- Brings helium from a hose coupling to a cold head, past the drive motor.
- Datum: the centre of the pipe's inner end; x outward, y level, z up.
- Inner end: a 5 mm deep socket for 12.7 mm tube, along x.
- Outer end: a coupling with the same socket, also along x, ending at x = 143, y = −48.5, z = 0.
- Stay: a plate with an open saddle, 12.8 mm in diameter and about 3 mm deep, under the pipe on the outer line, from x = 93 to 97, fixed to the motor.
- Obstacle: the motor cover, 120 mm across, from x = 77 to 93, with its axis at y = −11, z = −65.
- Loads: 25 bar, and 200 N downward at the coupling's tip, 89 mm beyond the stay.
- Flow: about 2 g/s at 20 bar.
- All joints are made permanent by heat.
- 300 a year.

Two parallel ends at the same height call for a flat offset: two equal bends and no fittings. At 55° the sideways leg is steep enough for the pipe to be straight again at x = 92.6, just before the stay.

The centreline radius is 32 mm, 2.5 diameters. That leaves 25 mm of straight pipe at the inner socket and 26 mm between the bends for the bender's clamp.

The hose's pull sets the wall, not the gas. With 2.1 mm the section modulus is 161 mm³, so at the stay 200 × 89 / 161 = 111 MPa. Annealed 304L yields at 170 MPa, a factor of 1.5. Pressure adds only about 5 MPa. The 8.5 mm bore keeps the helium near 11 m/s.

304L suits both brazing at the ends and welding at the stay.

The part in OpenSCAD (millimetres):

```openscad
/* Supply pipe. */

$fn = 192;

PIPE_D = 12.7;
PIPE_WALL = 2.1;
PIPE_R = 32;
PIPE_BEND = 55;
SUPPLY_RUN = 42;
SUPPLY_JOG = 48.5;
SUPPLY_L = 143;

eps = 0.01;

jog = SUPPLY_JOG / tan(PIPE_BEND);
setback = PIPE_R * tan(PIPE_BEND / 2);  // from a corner to the ends of its bend

// Round bar along x, from x0 to x1
module straight(d, x0, x1) {
    translate([x0, 0, 0])
        rotate([0, 90, 0])
            cylinder(d = d, h = x1 - x0);
}

// Round bar bent about the origin, from the angle start
module bend(d, start) {
    rotate([0, 0, start])
        rotate_extrude(angle = PIPE_BEND)
            translate([PIPE_R, 0])
                circle(d = d);
}

// The whole run as a solid bar, longer by extra at both open ends
module run(d, extra = 0) {
    straight(d, -extra, SUPPLY_RUN - setback + eps);

    translate([SUPPLY_RUN - setback, -PIPE_R, 0])
        bend(d, 90 - PIPE_BEND);

    translate([SUPPLY_RUN, 0, 0])
        rotate([0, 0, -PIPE_BEND])
            straight(d, setback - eps, SUPPLY_JOG / sin(PIPE_BEND) - setback + eps);

    translate([SUPPLY_RUN + jog + setback, PIPE_R - SUPPLY_JOG, 0])
        bend(d, -90 - PIPE_BEND);

    translate([0, -SUPPLY_JOG, 0])
        straight(d, SUPPLY_RUN + jog + setback - eps, SUPPLY_L + extra);
}

difference() {
    run(PIPE_D);
    run(PIPE_D - 2 * PIPE_WALL, extra = 1);
}
```
